- Job: hold up and fasten the front of the removable top cover on a solar cleaning robot's battery bay, and tie the bay's two side walls together there.
- Side walls: inner faces 347 mm apart, aluminium, top edges 25.5 mm below the cover's flat underside.
- Cover: two M4 screws come down 17.6 mm behind its front edge, 137 mm either side of the middle. Its flat underside ends 152 mm from the middle, then slopes down at 45 degrees.
- A sealing tape under the cover ends 6.6 mm behind the front edge and must stay free.
- Soft tape also lies under the slopes, more than 167 mm from the middle.
- Keep the space lower than 60 mm below the cover free for cables.
- Load: a cover of about 1.2 kg with its hatch, and transport jolts.
- Outdoors, dust and some rain. 300 a year.

The part has to give two screws a seat under the cover and reach both side walls, with little load. One strip of 2 mm 5052 sheet, laser-cut and bent once, does both.

The flange lies flat against the cover. It is 27 mm deep and starts 2 mm behind the sealing tape. Two 5.4 mm holes take pressed-in M4 nuts, since 2 mm of aluminium is too thin for a thread that is opened at service.

The upright is 47.5 mm high overall, which makes the long flange stiff and stays above the cables. It is 347 mm wide at the bottom, where 20 mm of each end lies against a side wall for welding. Above that the ends taper in to 300 mm, so they clear the cover's slopes and press only lightly into the tape there.

The nuts' threads are plugged while the welded bay is powder-coated.

CAD program (CadQuery, mm):

```python
"""Cover bearer.

x runs across from the middle, y to the rear and z up. The cover's front edge is at y = 142.4 and its flat underside at z = 313.5 (CEILING).
"""

import cadquery as cq

SIDES = (-1, 1)
SKIN = 1.5
WALL = 2
THIN_R = 2
CLINCH = {4: (5.4, 7.9, 2)}  # hole, body, height
HALF = 177
TOP = 315
HEAD_L = 740
SKIRT_TOP = 288
TUB = HALF - SKIN
INSIDE = TUB - WALL
CEILING = TOP - SKIN
SHELF_HALF, SHELF_W, BEARER_Y, BEARER_FOOT = 150, 27, 178, 266  # the flanges that take the top screws
TOP_SCREWS = [(s * 137, 160) for s in SIDES]


def both(half):
    """A symmetric outline from its right-hand half, listed from the bottom up."""
    return [*half, *[(-x, z) for x, z in half[::-1]]]


SHELF_EDGE = both([(INSIDE, 0), (INSIDE, SKIRT_TOP - 2), (SHELF_HALF, CEILING - 7), (SHELF_HALF, TOP)])


def shelf(y, foot, screws):
    """A cross plate with its back at y, whose top flange carries the cover."""
    plate = (
        cq.Workplane("YZ")
        .polyline([
            (y, foot),
            (y, CEILING),
            (y - SHELF_W, CEILING),
            (y - SHELF_W, CEILING - WALL),
            (y - WALL, CEILING - WALL),
            (y - WALL, foot),
        ])
        .close()
        .extrude(INSIDE, both=True)
        .edges(cq.selectors.NearestToPointSelector((0, y, CEILING)))
        .fillet(THIN_R + WALL)
        .edges(cq.selectors.NearestToPointSelector((0, y - WALL, CEILING - WALL)))
        .fillet(THIN_R)
    )
    edge = cq.Workplane("XZ").polyline(SHELF_EDGE).close().extrude(-HEAD_L)
    holes = (
        cq.Workplane("XY", origin=(0, 0, CEILING))
        .pushPoints(screws)
        .circle(CLINCH[4][0] / 2)
        .extrude(-WALL)
    )
    return plate.intersect(edge).cut(holes)


result = shelf(BEARER_Y, BEARER_FOOT, TOP_SCREWS)
```
